Between the idler and the output gear of a toy car's gearbox sits a compound gear, loose on a fixed 2 mm steel pin. Both neighbours turn on one axis, 11.25 mm from the pin. z is measured along the pin from the motor's axis.

Requirements:
- Input from a 10-tooth pinion, module 0.75, 25°, shift +0.15, at z 2.0 to 5.45; reduction 2:1.
- Output to a 20-tooth gear, module 0.75, 25°, shift −0.15, at z 5.6 to 8.5; reduction 2:1.
- The motor pinion passes underneath. Its top is at z 2.65, from 5.2 mm off the pin outward.
- End stops on the pin: z 3.25 and 8.65.
- The output gear takes up to 0.23 N m when a wheel is blocked.
- 400 rpm, greased, 40,000 a year.

The blocked wheel governs. At the output gear's 7.5 mm pitch radius, 0.23 N m is 31 N on one tooth of this gear's pinion. The pinion meets the full 2.9 mm face, and its teeth are 1.31 mm thick. With the force near the tip, 6 × 31 × 1.5 / (2.9 × 1.31²) gives about 55 MPa. Acetal yields at about 65 MPa and runs on greased steel, so I mould the gear in that.

Centre distance and ratios fix 20 teeth on the wheel and 10 on the pinion. The wheel has to fit between the motor pinion and the output gear, so it is 1.7 mm thick, from z 3.4 to 5.1. At the lower end of its float it still clears the motor pinion by 0.6 mm.

The 2.1 mm bore leaves 1.85 mm of material under the pinion's teeth. The gate sits in a well 0.6 mm deep, so its stub stays below the wheel's face.

The part in build123d (millimetres):

```python
"""Lay gear."""

import math
from collections import namedtuple
from build123d import *

LEAD_IN = 0.3
PIN_D = 2
Gear = namedtuple("Gear", "teeth module pressure_angle shift tip_d root_d undercut")
SLOW_PINION, SLOW_WHEEL = Gear(10, 0.75, 25, 0.15, 9.2, 5.8, False), Gear(20, 0.75, 25, -0.15, 16.4, 12.9, False)
BACKLASH, BORE_PLAY, ROOT_FILLET = 0.1, 0.1, 0.3  # the fillet in modules
LAY_FOOT, LAY_FACE = 3.4, 1.7  # its wheel overhangs the motor pinion, 0.6 clear at the end of its float
OUTPUT_FOOT, OUTPUT_FACE = 5.6, 2.9
LAY_TOP = OUTPUT_FOOT + OUTPUT_FACE
GATE_R, GATE_WELL_D, GATE_WELL_DEPTH = 4.7, 2.2, 0.6  # a well in each spur wheel keeps its gate's stub below the face
UP = (Align.CENTER, Align.CENTER, Align.MIN)


def tan(degrees):
    return math.tan(math.radians(degrees))


def polar(r, degrees):
    return r * math.cos(math.radians(degrees)), r * math.sin(math.radians(degrees))


def level(z):
    return Plane.XY.offset(z)


def base_radius(gear):
    return gear.module * gear.teeth / 2 * math.cos(math.radians(gear.pressure_angle))


def half_tooth(gear, r):
    """Half the angle, in degrees, that an involute tooth takes at radius r."""
    alpha = math.radians(gear.pressure_angle)
    thickness = gear.module * (math.pi / 2 + 2 * gear.shift * math.tan(alpha)) - BACKLASH / 2
    at_r = math.acos(min(base_radius(gear) / r, 1))
    return math.degrees(thickness / (gear.module * gear.teeth) + math.tan(alpha) - alpha - math.tan(at_r) + at_r)


def spur(gear, z):
    """The outline of a spur gear at height z. Under the base circle a tooth keeps its thickness, or narrows if it is undercut."""
    base, tip, root = base_radius(gear), gear.tip_d / 2, gear.root_d / 2
    flank = [polar(r, half_tooth(gear, r)) for r in (base, (base + tip) / 2, tip)]
    foot = polar(root / 2, half_tooth(gear, base)) if gear.undercut else (root / 2, flank[0][1])
    with BuildSketch(mode=Mode.PRIVATE) as tooth:
        with BuildLine():
            Polyline((foot[0], 0), foot, flank[0])
            ThreePointArc(*flank)
            mirror(about=Plane.XZ)
            Line(flank[2], (flank[2][0], -flank[2][1]))
        make_face()
    with BuildSketch(level(z), mode=Mode.PRIVATE) as outline:
        Circle(root)
        with PolarLocations(0, gear.teeth):
            add(tooth.sketch)
        fillet([v for v in outline.vertices() if math.hypot(v.X, v.Y) < root + 0.01], ROOT_FILLET * gear.module)
    return outline.sketch


def gate_well(z):
    """The well, in a wheel's face at height z, on whose floor it is gated."""
    with BuildPart(mode=Mode.PRIVATE) as well:
        with Locations((GATE_R, 0, z)):
            Cone(GATE_WELL_D / 2, GATE_WELL_D / 2 - GATE_WELL_DEPTH * tan(20), GATE_WELL_DEPTH, align=UP)
    return well.part


wheel = SLOW_WHEEL
foot = LAY_FOOT
face = LAY_FACE
top = LAY_TOP
axle_d = PIN_D

with BuildPart(mode=Mode.PRIVATE) as gear:
    extrude(spur(wheel, foot), face)
    extrude(spur(SLOW_PINION, foot + face), top - foot - face)
    with Locations((0, 0, top)):
        CounterSinkHole((axle_d + BORE_PLAY) / 2, (axle_d + BORE_PLAY + LEAD_IN) / 2, counter_sink_angle=90)
    add(gate_well(foot), mode=Mode.SUBTRACT)

result = gear.part
```
